Through the middle of a robot's elbow reducer a 13 mm cable harness must pass without touching the oil or the fast-turning input. From the reducer's output face, which is the datum, its carrier has a 42 mm bore 24 mm deep; beyond that an input sleeve, also 42 mm inside, spins at up to 1,100 rpm as far as 72 mm, and a shaft seal for a 40 mm shaft sits in the housing from 74 to 81 mm. The part turns with the carrier, at 180 degrees a second against the seal, and in front of the datum an opening 47 mm across is free. One goes into each of 400 robots a year.

The tube needs a hard, smooth land for the seal and a firm seat in the carrier, and the land must get through that seat unscratched. So the land is 40 mm and the seat 42.04 mm: on assembly the land passes the bore with 1 mm to spare all round, and only the last 24 mm press in. The same step keeps the tube 1 mm clear of the spinning sleeve.

A collar, 45 mm across and 2 mm thick, stops against the output face and sets the depth. The tube then reaches 85 mm behind that face, 4 mm past the seal. That end enters the seal from the oil side, against the lip. A plain 0.7 mm chamfer would only come down to 38.6 mm, where a 40 mm shaft needs about 37 mm, so it could cut the lip or turn it under. So the chamfer is 1.5 mm deep and 4 mm long, about 21 degrees, with its edges rounded, and comes down to 37 mm. That leaves 0.5 mm of wall at the tip, so the bore's chamfer at that end is only 0.2 mm.

The bore is 36 mm, which leaves 2 mm of wall at the land and ample room for the harness. A 2 mm chamfer at the collar end keeps the edge off the cables. I turn it from C45, harden it at the seal and grind land and seat.

CAD program (CadQuery, mm):

```python
"""Elbow tube. It lies along z: the reducer's output face is at z = 124, the collar stands above it, and the end past the seal is at z = 39."""

import math
import cadquery as cq

TIGHT = 0.04
CYCLOID_Y = (66, 124)


def chamfered(profile):
    """A half section (radius, level); a third number chamfers that corner."""
    points = []
    for before, point, after in zip(profile[-1:] + profile[:-1], profile, profile[1:] + profile[:1]):
        if len(point) == 2:
            points.append(point)
        else:
            for other in (before, after):
                share = point[2] / math.dist(point[:2], other[:2])
                points.append((point[0] + (other[0] - point[0]) * share, point[1] + (other[1] - point[1]) * share))
    return points


ELBOW_SEAL, ELBOW_TUBE_SEAT, ELBOW_TUBE_Y = (40, 52, 7), 42, (39, 54, 100)  # the tube's end, the end of its hardened land and the start of its seat; the land clears the carrier's bore by 1
ELBOW_LEAD_IN, LEAD_IN_ROUNDS = (1.5, 4), (0.2, 1)  # depth and length of the slim chamfer that opens the seal's lip; the radii of its edges at the tip and at the land
ELBOW_TUBE = [(18, ELBOW_TUBE_Y[0], 0.2), (ELBOW_SEAL[0] / 2 - ELBOW_LEAD_IN[0], ELBOW_TUBE_Y[0]), (ELBOW_SEAL[0] / 2, ELBOW_TUBE_Y[0] + ELBOW_LEAD_IN[1]), (ELBOW_SEAL[0] / 2, ELBOW_TUBE_Y[2]), ((ELBOW_TUBE_SEAT + TIGHT) / 2, ELBOW_TUBE_Y[2], 0.5),
              ((ELBOW_TUBE_SEAT + TIGHT) / 2, CYCLOID_Y[1]), (22.5, CYCLOID_Y[1]), (22.5, CYCLOID_Y[1] + 2, 0.5), (18, CYCLOID_Y[1] + 2, 2)]

result = (
    cq.Workplane("XZ")
    .polyline(chamfered(ELBOW_TUBE))
    .close()
    .revolve(360, (0, 0, 0), (0, 1, 0))
    .faces("<Z")
    .edges(cq.selectors.RadiusNthSelector(-1))
    .fillet(LEAD_IN_ROUNDS[0])
    .edges("%CIRCLE")
    .filter(lambda edge: abs(edge.Center().z - ELBOW_TUBE_Y[0] - ELBOW_LEAD_IN[1]) < 0.01)
    .fillet(LEAD_IN_ROUNDS[1])
)
```
